Please design the bracket that carries a robot thumb's swing axis. Datum: z from the wrist, x across, y out of the palm.

- Swing axis: along z at (-13, 8.5). The thumb's hub fills z = 21.6 to 31.5 and sweeps 90 degrees on the minus-x side. At each end sits a flanged bearing, 9 x 2.5 mm, flange 10.2 x 0.6 mm toward the hub.
- Gearmotor: stands on z = 36, with an 8.97 mm pilot 1.6 mm long and M2 screws at (-3.4, 8.75) and (0.8, 8.75).
- End stop: a 2 x 18 mm pin at (-7.9, 3.4), which horns on the hub strike.
- Palm frame: a face at y = 6.5 with M3 threads at x = 5.8, z = 22.5 and 31.5, and a 2 mm dowel at z = 27. Its foot lies below z = 18.

Loads: 15 N along z at 78 mm from the axis, and 1.1 N m about it. 1,500 a year.

Alignment of the two bearings matters most, so bracket and both seats are one piece of 7075. A single bore of 8.99 mm runs down through both jaws and also takes the motor's pilot. Motor and bearings are then coaxial without adjustment.

The thumb's 15 N at 78 mm tips the hub with 1.17 N m. The bearings' middles are 12.4 mm apart, so each takes about 94 N.

The block runs from z = 18 to 36. A gap milled from 21.0 to 32.1 leaves jaws of 3.0 and 3.9 mm, with room for hub and bearing flanges. The jaws end in a 6 mm radius about the axis, which keeps them out of the thumb's sweep.

At the stop the pin sees 1.1 N m / 7.2 mm = 153 N. It is held in both jaws, so it cannot bend away like a cantilever.

The flange on the frame is 4.5 mm thick. The dowel between its two M3 holes sets the position, and the screws clamp it and hold its angle.

The part in CadQuery (millimetres):

```python
"""Thumb bracket. Two jaws with the swing bearings and the stop pin; the upper one holds the motor. It stands on the frame's foot, and a dowel locates it."""

import math
import cadquery as cq

PIN_D = 2
PIN_PLAY = 0.03
SWING_AXIS = (-13, 8.5)
THUMB_SPREAD = 44
SWING_RANGE = (-THUMB_SPREAD, 90 - THUMB_SPREAD)
CARRIER_Z = (21.6, 31.5)
BRACKET_Z = (18, 36)
JAW_R = 6
JAW_BACK = 7.3
SWING_BEARING_D = 9
SWING_BEARING_FLANGE = (10.2, 0.6)
EAR_SCREWS = [(-3.4, 8.75), (0.8, 8.75)]
STOP_R = 7.2
BRACKET_SCREWS, BRACKET_DOWEL, BRACKET_BACK = [(5.8, 22.5), (5.8, 31.5)], (5.8, 27), 11
PLATE_Y = (3, 6.5)
PRESS = 0.02
PIN_SEAT = PIN_D - PRESS
BEARING_SEAT = SWING_BEARING_D - 0.01
LEAD_IN = 0.3  # chamfer of every seat's mouth; plain pins are pressed flush with a face


def pocket(x, y, z, radius):
    """A pocket that is milled along Y, with the cutter's radius in its corners."""
    return (
        cq.Workplane("XY")
        .box(x[1] - x[0], y[1] - y[0], z[1] - z[0], centered=False)
        .edges("|Y")
        .fillet(radius)
        .translate((x[0], y[0], z[0]))
    )


def mouth(d):
    """The diameter of a seat's lead-in."""
    return round(d + 2 * LEAD_IN, 1)


x, y = SWING_AXIS
JAW_GAP = (CARRIER_Z[0] - SWING_BEARING_FLANGE[1], CARRIER_Z[1] + SWING_BEARING_FLANGE[1])
stop_angle = math.radians(270 - THUMB_SPREAD - sum(SWING_RANGE) / 2)
STOP_PIN = (x - STOP_R * math.sin(stop_angle), y + STOP_R * math.cos(stop_angle))

height = BRACKET_Z[1] - BRACKET_Z[0]
jaw = cq.Workplane("XY", origin=(x, y, BRACKET_Z[0])).circle(JAW_R).extrude(height)
bracket = (
    cq.Workplane("XY", origin=(0, 0, BRACKET_Z[0]))
    .polyline([
        (x - 4.1, y - 4.38), (x - 1, y - JAW_BACK), (-6.8, y - JAW_BACK), (-2.8, PLATE_Y[1]),
        (9.5, PLATE_Y[1]), (9.5, BRACKET_BACK), (0.5, BRACKET_BACK), (x + 1.7, y + 5.75),
    ])
    .close()
    .extrude(height)
    .edges("|Z")
    .filter(lambda e: -3 < e.Center().x < 1)
    .fillet(2)
    .union(jaw)
    .cut(pocket((-30, 2.2), (0, 20), JAW_GAP, 3.1))
)

# swing bearings and the motor's tapped holes, from the top
bracket = (
    bracket.copyWorkplane(cq.Workplane("XY", origin=(0, 0, BRACKET_Z[1])))
    .pushPoints([SWING_AXIS])
    .cskHole(BEARING_SEAT, mouth(BEARING_SEAT), 90)
    .pushPoints(EAR_SCREWS)
    .hole(1.6, 6.2)
    .pushPoints(EAR_SCREWS)
    .hole(2, 4.8)
)

# stop pin, from below
below = cq.Plane(origin=(*STOP_PIN, BRACKET_Z[0]), xDir=(1, 0, 0), normal=(0, 0, -1))
bracket = (
    bracket.copyWorkplane(cq.Workplane(below))
    .pushPoints([(0, 0)])
    .cskHole(PIN_SEAT, mouth(PIN_SEAT), 90)
)

# screws and dowel, from the plate's side
bracket = (
    bracket.copyWorkplane(cq.Workplane("XZ", origin=(0, PLATE_Y[1], 0)))
    .pushPoints(BRACKET_SCREWS)
    .hole(3.2)
    .pushPoints([BRACKET_DOWEL])
    .cskHole(PIN_D + PIN_PLAY, mouth(PIN_D + PIN_PLAY), 90)
)

result = bracket
```
